A measuring head turns over on trunnions and must be locked, by hand, at either end of its half turn. This part does the locking. It lies 17 mm below the trunnion axis and parallel to it; distances are from the head's centre.

- Head: a 62 mm round body with two 90° conical dimples, one for each end of the half turn, their points at 28 mm. The head has 0.2 mm of end play, which locking must remove.
- Frame arm: aluminium, from 37.4 to 56.6 mm, threaded M8 x 1 through.
- Keeper: a fixed 4 mm peg crossing at 47 mm, its tip 3 mm from this part's axis. The part must stay captive on it.
- Release: three turns, fully clear of the head.
- Room for the hand: the frame begins 30 mm behind the axis.
- Load: setting the 8.5 N main weight down by its rim, 84 mm off centre, puts 8.5 x 84 / 17 = 42 N across the tip.

Dry laboratory; 200 a year.

Locking without rattle calls for a wedge, not a plain pin. The tip is a 90° cone that fills the dimple and pushes the head sideways until its end play is gone. The 2.5° helix of the M8 x 1 thread keeps it there.

The screw is turned from 303 stainless in one piece with its knob. Its weakest section is the 5.6 mm waist, which ends 19.8 mm behind the middle of the cone's contact. Even if the thread in front of the waist bore nothing, 42 N at 19.8 mm would bend it by only 48 MPa.

A waist 5.6 mm across makes it captive: the keeper's tip clears it by 0.2 mm but catches the 8 mm thread at either end. The waist is 7.8 mm long, from 42 to 49.8 mm. That is 4 mm for the peg, 3 mm for release and 0.8 mm of further inward travel. The last part lets the cone tighten beyond first touch, where the 0.2 mm of end play would otherwise leave it loose.

After three turns the tip stands at 32 mm, 1 mm clear of the head. The knob is 30 mm across and 12 mm thick, knurled for fingers, and a 6 mm neck holds it about 7 mm off the arm.

The model, in build123d:

```python
"""Lock screw. The knob's knurl is drawn smooth."""

from collections import namedtuple
from build123d import *

Thread = namedtuple("Thread", "d pitch start end")
BREAK = 0.5  # edge chamfer
LOCK_STUD, LOCK_KNOB, LOCK_KNOB_D, LOCK_NECK_D = Thread(8, 1, 57, 32), (64, 76), 30, 6
LOCK_WAIST = (42, 49.8)
LOCK_WAIST_D = 5.6
DIMPLE_X = 28


def turned(z, *steps, on=Plane.XY, mode=Mode.ADD):
    """Revolves, from z on, cylinders (diameter, to z) and cones (diameter, diameter, to z)."""
    points = [(0, z)]
    for *d, to in steps:
        points += [(d[0] / 2, z), (d[-1] / 2, to)]
        z = to
    with BuildSketch(Plane(on.origin, on.x_dir, -on.y_dir)) as section:
        Polygon(*dict.fromkeys(points + [(0, z)]), align=None)
    revolve(section.sketch, Axis(on.origin, on.z_dir), mode=mode)


def rims(piece, *places):
    """The round edges about the z axis at each (diameter, z)."""
    return [e for e in piece.edges().filter_by(GeomType.CIRCLE)
            if any(abs(2 * e.radius - d) < 0.001 and (e.arc_center - (0, 0, z)).length < 0.001 for d, z in places)]


d, (near, far) = LOCK_STUD.d, LOCK_KNOB
with BuildPart() as screw:
    turned(DIMPLE_X + 1, (2, d, LOCK_STUD.end), (d, LOCK_WAIST[0]), (LOCK_WAIST_D, LOCK_WAIST[1]), (d, LOCK_STUD.start),
           (LOCK_NECK_D, near), (LOCK_KNOB_D, far))
    chamfer(rims(screw, (LOCK_KNOB_D, near), (LOCK_KNOB_D, far)), BREAK)

result = screw.part
```
